Three cast pots, each with a choke inside, hang on the back of an outdoor inverter's sealed box. Each pot's open mouth faces the box, and the choke's wires pass through the back plate there. Design the seal between one pot and the plate.

From the pot's centre:
- The flange is a disc of 105 mm with four ears of 9.5 mm radius round the screws. 3 mm radii blend ears and disc.
- Four M4 screws at ±35 mm both ways, driven from inside the box into blind threads.
- Round each screw a steel ring, 8 mm outside and 2 mm thick, stops the flange.
- Mouth of the pot: 82 mm.
- A wire grommet of 24 mm sits 22 mm above the centre and stands 2 mm out of the plate.
- The next pot is 106 mm away.
- The plate is 2 mm aluminium and must stay flat.

The joint meets rain and dust (IP65) at -40 to 60 °C. 150,000 are needed a year.

Rain can reach the flange all round, and both the mouth and the screw holes lead into the box. The seal therefore has to close outside the screws as well as round the mouth.

Taking the flange's full outline does that. At the ears, 9.5 - 4 = 5.5 mm of foam remains outside each 8 mm ring hole. A plain 105 mm disc would leave nothing there, since the screws lie 49.5 mm out and their holes reach 53.5 mm. Between the ears the foam is (105 - 82) / 2 = 11.5 mm wide, and the next pot's gasket is 1 mm away.

The 82 mm opening matches the pot's mouth and clears the grommet, which reaches 34 mm from the centre.

The material is closed-cell EPDM foam, 3 mm thick. The rings stop it at 2 mm, a squeeze of 33%, and it is soft enough to spare the thin plate. Die-cutting makes outline, opening and ring holes in one stroke.

CAD program (CadQuery, mm):

```python
"""Pot gasket."""

import math
import cadquery as cq


def row(middle, pitch, count):
    return [middle + pitch * (k - (count - 1) / 2) for k in range(count)]


def grid(across, up):
    return [(a, b) for b in up for a in across]


GASKET_T, GASKET_STOP = 3, (4.1, 8, 2)  # closed-cell EPDM foam, too soft to bow the back plate, squeezed 33% down to a DIN 988 ring round each screw
POT_FLANGE_D = 105
POT_EAR_R = 9.5
POT_CUP_D = 88
POT_FINS = 9
POT_FIN_PITCH = 8.75
POT_EAR_BLEND = 3
POT_SCREW_PITCH = (POT_FINS - 1) * POT_FIN_PITCH  # the screws lie in line with the pot's outermost cooling fins
POT_SCREWS = grid(row(0, POT_SCREW_PITCH, 2), row(0, POT_SCREW_PITCH, 2))
CAST_WALL = 3


def on_flange_corner(edge):
    spot = edge.Center()
    return abs(spot.y) > 1 and math.isclose(math.hypot(spot.x, spot.y), POT_FLANGE_D / 2, abs_tol=1e-4)


def pot_flange(thickness):
    return (
        cq.Workplane("XY")
        .circle(POT_FLANGE_D / 2)
        .extrude(thickness)
        .pushPoints(POT_SCREWS)
        .circle(POT_EAR_R)
        .extrude(thickness)
        .edges("|Z")
        .filter(on_flange_corner)
        .fillet(POT_EAR_BLEND)
    )


gasket = (
    pot_flange(GASKET_T)
    .faces(">Z")
    .workplane(origin=(0, 0, GASKET_T))
    .hole(POT_CUP_D - 2 * CAST_WALL)
    .faces(">Z")
    .workplane(origin=(0, 0, GASKET_T))
    .pushPoints(POT_SCREWS)
    .hole(GASKET_STOP[1])
)

result = gasket
```
